- Joins one wheel drive to a machine's spine. At the front of the machine it slides 38 mm toward the middle for a track change; at the rear it stays fixed.
- Datum: machine's middle at axle height; u toward the wheel, v up. Seen from the spine, the wheel is on the left.
- Wheel bearing housing at (205, 0): 35.96 mm spigot, four M4 threads on a 25.5 mm radius, at 45° to u.
- Tapped M6 bar ends at (48.5, −34.7), (136.5, −34.7), (74, 35), (38, 0).
- M6 bolts into the spine's slots at (26, −39), (114, −39), (62, 45), (150, 45).
- 6 mm dowel in the spine at (26, −27), at the rear only, taking 1,450 N along u.
- Cable grommet on the spine, 26 mm across, at (0, 22.5), to be passed when sliding.
- The opposite drive's plate begins 19 mm beyond the middle.
- Load: 2,200 N upward, 82.5 mm out from the spine.
- Wet and gritty; 2,000 a year.

The load's lever gives 2,200 × 0.0825 = 182 N·m. Over the 84 mm between the bolt rows, the lower two bolts share 2.2 kN, so the plate is 5 mm S355. It is laser-cut, with the bearing hole bored to 36 mm afterwards because it sets the wheel.

The face toward the spine must slide, so every bar and housing screw is countersunk into it. The nose has a 32 mm radius, which leaves 2 mm outside the housing screws' countersinks.

The plate starts at u = 19, so the two drives can close by the full 38 mm. Its upper corner is cut down to v = 9 as far as u = 53. Pushed in, it then passes under the grommet with 0.5 mm to spare and stops 2 mm beside it. The 6 mm hole is cut small and reamed after plating to fit the dowel, which sees 1,450 / 28.3 = 51 MPa. A 56 mm window takes out about 97 g. Zinc plating guards against rust.

The part in build123d (millimetres):

```python
"""Inner plate A. The origin is the brief's datum, with u along -X and v along +Y; the top, at Z = 5, lies against the spine."""

import math
from build123d import *

WHEEL_Y = 205
AXLE_Z = 67
BELT_TOOTH_H = 2.5
DRUM_R = 53.2
PILOT_D = 36
HOUSING_SCREW_R = 25.5
PLATE_T = 5
DRIVE_SLIDE = 38
INNER_R = 32
INNER_START, INNER_TOP, INNER_BOTTOM, INNER_KNEE, INNER_STEP, INNER_WINDOW = DRIVE_SLIDE / 2, 53, -47, 164, (53, 9), 56  # the step passes the grommet
ROLLER_D = 32
ROLLER_V = -(DRUM_R - BELT_TOOTH_H - ROLLER_D / 2)
ROLLER_U = (48.5, 136.5)
TIES = [(u, ROLLER_V) for u in ROLLER_U] + [(74, 35)]
JACK_U = 38
SLOT_Z = (28, 112)  # the spine's T-slots
NUT_BAR_PITCH = 88
NUT_BAR_U = (70, 106)
RAIL_BOLTS = [(u + s * NUT_BAR_PITCH / 2, z - AXLE_Z) for u, z in zip(NUT_BAR_U, SLOT_Z) for s in (-1, 1)]
DRIVE_DOWEL = (6, 16)
DRIVE_DOWEL_AT = (26, -27)
MODULE = 1.5
GEAR_TEETH = 38
PINION_TEETH = 22
IDLER_U = WHEEL_Y - MODULE * GEAR_TEETH
MOTOR_U = IDLER_U - MODULE * (GEAR_TEETH + PINION_TEETH) / 2
CLEARANCE = {3: 3.4, 4: 4.5, 5: 5.5, 6: 6.6, 8: 9}
SUNK_HEAD = 2.24  # ISO 10642


def ring_of(radius, count, start=0):
    return [(radius * math.cos(a), radius * math.sin(a)) for a in (math.radians(start + 360 * k / count) for k in range(count))]


def sunk_hole(size):
    CounterSinkHole(CLEARANCE[size] / 2, SUNK_HEAD * size / 2, counter_sink_angle=90)


def handed(hand, places, z=0):
    return Locations([(hand * u, v, z) for u, v in places])


def around(u, radius):
    return [(u + du, dv) for du, dv in ring_of(radius, 4, 45)]


FRAME_SCREWS = [*TIES, (JACK_U, 0)]


def inner_plate_outline(hand):
    nose = [(WHEEL_Y + INNER_R * math.cos(a), INNER_R * math.sin(a)) for a in map(math.radians, (-70, 0, 60))]
    corners = [nose[2], (INNER_KNEE, INNER_TOP), (INNER_STEP[0], INNER_TOP), INNER_STEP, (INNER_START, INNER_STEP[1]), (INNER_START, INNER_BOTTOM), (INNER_KNEE, INNER_BOTTOM), nose[0]]
    with BuildSketch() as outline:
        with BuildLine():
            FilletPolyline([(hand * u, v) for u, v in corners], radius=4)
            ThreePointArc([(hand * u, v) for u, v in nose])
        make_face()
        with handed(hand, [(MOTOR_U, 0)]):
            Circle(INNER_WINDOW / 2, mode=Mode.SUBTRACT)
        with handed(hand, RAIL_BOLTS):
            Circle(CLEARANCE[6] / 2, mode=Mode.SUBTRACT)
    return outline.sketch


hand = -1

outline = inner_plate_outline(hand)
with BuildPart() as plate:
    extrude(outline, amount=PLATE_T, dir=(0, 0, 1))
    with handed(hand, [(WHEEL_Y, 0)], PLATE_T):
        CounterSinkHole(PILOT_D / 2, PILOT_D / 2 + 0.3, counter_sink_angle=90)
    for size, places in ((4, around(WHEEL_Y, HOUSING_SCREW_R)), (6, FRAME_SCREWS)):
        with handed(hand, places, PLATE_T):
            sunk_hole(size)
    with handed(hand, [DRIVE_DOWEL_AT]):
        Hole(DRIVE_DOWEL[0] / 2)

result = plate.part
```
